Each end of a tilting table's cradle has an air brake, and this is the turning member that the brake grips, at 600 a year. It is clamped between the spindle's flat end, 63 mm across, and a flange with a 63 mm nose and a 42 mm spigot, drawn together by twelve M6 screws on a 52 mm circle. Taking the spindle's end as datum, a piston's rim of 139 to 149.8 mm diameter rests 0.15 mm behind it and the cover's fixed land lies 0.75 mm in front, in a 151 mm bore; the member must run free between them, yet let 6.3 kN pinch it against the land without loading the spindle's bearings, and then hold 154 Nm; an oil seal behind it may weep, and the drain is in front.

The disc has to be stiff in twist and soft along the axis. A flat sheet of spring steel, 0.6 mm thick, does both, and leaves 0.15 mm free on each side. It is laser-cut from strip that is already hardened, so no later heat treatment can warp it.

When the piston pushes, the rim bends 0.15 mm onto the cover. I estimate that this takes only about 50 N, which is all the bearings feel; that is still to be tested.

The outside is 149 mm, so the piston's rim grips it at about 72 mm radius and 1 mm stays free in the cover's bore. The 42.2 mm centre hole locates on the flange's spigot.

Twelve 10 mm windows on an 84 mm circle let some of the oil from the seal through to the drain's side. The rest runs down past them and gathers inside the piston's rim, at least 22 mm below the lowest window, and from there it can only creep out over the braking faces. The drain opens in the cover's land, so oil can wet the braking faces there too; how much is to be tested. Between the windows 144 mm of steel remains: 154 Nm / 0.042 m = 3.7 kN on 86 mm², or 43 MPa.

The steel is strong enough, but with oil on the faces the grip is not. To hold 154 Nm, the two faces need a friction of 0.17. Oily metal gives about 0.1, and then they hold only 2 × 0.1 × 6.3 kN × 72 mm = 91 Nm. So once the seal weeps, the brake as drawn misses its 154 Nm, and no change to this sheet alone puts that right. The brake must get a second disc, with a plate between the two that can slide but not turn. The piston's stroke then doubles, which costs about 0.4 kN more in its return spring, and four faces hold 4 × 0.1 × 5.9 kN × 72 mm = 170 Nm. Until that is done, or a test with oil on the faces shows more, count on no more than 91 Nm once the seal weeps; when oil shows at the drain, renew the seal and wash the faces clean.

The model, in FreeCAD:

```python
"""Tilt brake disc."""

import FreeCAD as App
import Part
from FreeCAD import Vector
from math import cos, radians, sin

SPIGOT_D = 42
DISC_D = 149
DISC_T = 0.6
CLEAR = {3: 3.2, 4: 4.5, 5: 5.5, 6: 6.6, 8: 9, 10: 11}


def polar(r, angle):
    return r * cos(radians(angle)), r * sin(radians(angle))


def circle_of(d, count, z, start=0):
    return [Vector(*polar(d / 2, start + 360 * i / count), z) for i in range(count)]


TILT_DISC_TAPS = circle_of(52, 12, 0)


def plate(outline, thickness, *holes):
    """A flat piece on z = 0; holes are (diameter, places)."""
    body = outline.extrude(Vector(0, 0, thickness))
    drills = [Part.makeCylinder(d / 2, thickness + 2, p - Vector(0, 0, 1)) for d, places in holes for p in places]
    return body.cut(drills)


disc = Part.Face(Part.Wire(Part.makeCircle(DISC_D / 2)))

result = plate(disc, DISC_T, (SPIGOT_D + 0.2, [Vector(0, 0, 0)]), (CLEAR[6], TILT_DISC_TAPS), (10, circle_of(84, 12, 0)))
Part.show(result)
```
